On the rod of an engine stop solenoid, one nut clamps the return spring's seat, a spacer and the nose of a rubber boot against the plunger.

- Thread: M6 x 1 on a class 8.8 steel rod.
- It bears on a steel washer, 18 mm outside and 6.4 mm bore.
- From the washer's face the rod stands out 32.5 mm; at least 25 mm of that must stay free for the lever's swivel and its lock nut.
- Tightened to 5 N m, about 4 kN, with a 16 mm spanner, while a key holds the rod.
- Thread locker is applied; the nut must still come undone when the boot is replaced.
- Engine bay, spray, -40 to 120 °C.
- 20,000 a year.

The spanner fixes the hexagon at 16 mm across flats. The free thread allows up to 7.5 mm of height; 6 mm leaves 26.5 mm of rod.

That height is one thread diameter. At 4 kN the threads shear over roughly 90 mm², about 45 MPa, so soft C10C is strong enough and needs no hardening. The same softness lets the hexagon be cold formed from wire with hardly any waste, and then drilled and tapped.

The face on the washer is left flat and full, to spread the clamp. Only the outer face has its corners chamfered, 0.65 mm down, which helps the spanner on. Zinc plating keeps rust from locking the thread before the boot is due for replacement.

The part in CadQuery (millimetres):

```python
"""Nut."""

import math
import cadquery as cq

rod_d = 6
nut_af = 16
nut_h = 6

corner = nut_af / math.sqrt(3)
blank = (
    cq.Workplane("XZ")
    .polyline([(0, 0), (corner + 0.1, 0), (corner + 0.1, nut_h - 0.7), (nut_af / 2, nut_h), (0, nut_h)])
    .close()
    .revolve(360, (0, 0, 0), (0, 1, 0))
)
nut = (
    cq.Workplane("XY")
    .polygon(6, 2 * corner)
    .extrude(nut_h)
    .intersect(blank)
    .cut(cq.Workplane("XY").circle(rod_d / 2).extrude(nut_h))
)

result = nut
```
